- Holds a motor's start capacitor up against the underside of a sander's deck.
- Datum: the deck's underside, on the capacitor's axis.
- Capacitor: 40 mm diameter, 90 mm long, under 0.2 kg, lying along the deck. Ribs on the deck stop it endways.
- Two bosses on the deck, tapped M5, have their faces 22 mm below the datum and 34 mm to each side of the axis.
- A foam pad 6 mm thick and 20 mm wide goes under the capacitor and should be squeezed by 2 mm.
- The space below is free down to a cover 63 mm under the deck.
- On one side a wall stands 43 mm from the axis at the level of the boss faces, and slopes away below them.
- Vibration from a 3,450 rpm motor; some fine dust.
- 1,000 a year.

The capacitor's lowest point is 40 mm below the deck, and the squeezed foam adds 4 mm. The strap's floor must therefore lie 44 mm down, which is 22 mm below the boss faces.

That makes a U with two feet: 41 mm wide inside, 1 mm more than the can, and 22 mm deep. The can's axis lies 2 mm above the feet, so the U holds it below its widest point, with about 0.8 mm free at each side. The foam takes up the tolerance of the can and keeps it from rattling.

The load is a few newtons, so 0.91 mm DC01 steel sheet is enough, 20 mm wide to match the pad. The blank is cut flat with its two 5.5 mm holes, then bent four times with 1 mm inside radii. The feet are bent first, while the blank is still flat enough to reach, and then the sides. Zinc plating protects the cut edges too.

The part in OpenSCAD (millimetres):

```openscad
/*
Capacitor strap.

Z = 0 is at the boss faces, 22 mm below the deck's underside.
DECK_Z (the deck's top) and STRAP_Z (the boss faces) are heights above the bench.
*/

$fn = 96;

WALL = 6;
GAUGE_20 = 0.91;
DECK_Z = 76;
CAP_D = 40;
STRAP_Z = 48;
STRAP_SPAN = 34;
STRAP_W = 20;
FOAM_T = 6;
FOAM_SQUEEZE = 2;
STRAP_R = CAP_D / 2 + 0.5;
STRAP_DEEP = STRAP_Z - (DECK_Z - WALL - CAP_D) + FOAM_T - FOAM_SQUEEZE;

r = STRAP_R;
deep = STRAP_DEEP;
t = GAUGE_20;
bend_r = 1;  // inside of each bend
eps = 0.01;

function arc(centre, radius, from, to, steps = $fn / 4) = [
    for (i = [0 : steps])
        let (a = from + (to - from) * i / steps)
            centre + radius * [cos(a), sin(a)]
];

module half_profile() {
    low_bend = [r - bend_r, -deep + bend_r];
    top_bend = [r + t + bend_r, -t - bend_r];

    polygon(concat(
        [[0, -deep]],
        arc(low_bend, bend_r, -90, 0),
        arc(top_bend, bend_r + t, 180, 90),
        [[STRAP_SPAN + 8, 0], [STRAP_SPAN + 8, -t]],
        arc(top_bend, bend_r, 90, 180),
        arc(low_bend, bend_r + t, 0, -90),
        [[0, -deep - t]]
    ));
}

module strap() {
    rotate([90, 0, 0])
        linear_extrude(height = STRAP_W, center = true)
            union() {
                half_profile();
                mirror([1, 0]) half_profile();
            }
}

module holes() {
    for (x = [-STRAP_SPAN, STRAP_SPAN])
        translate([x, 0, -2 * t])
            cylinder(d = 5.5, h = 2 * t + eps);
}

difference() {
    strap();
    holes();
}
```
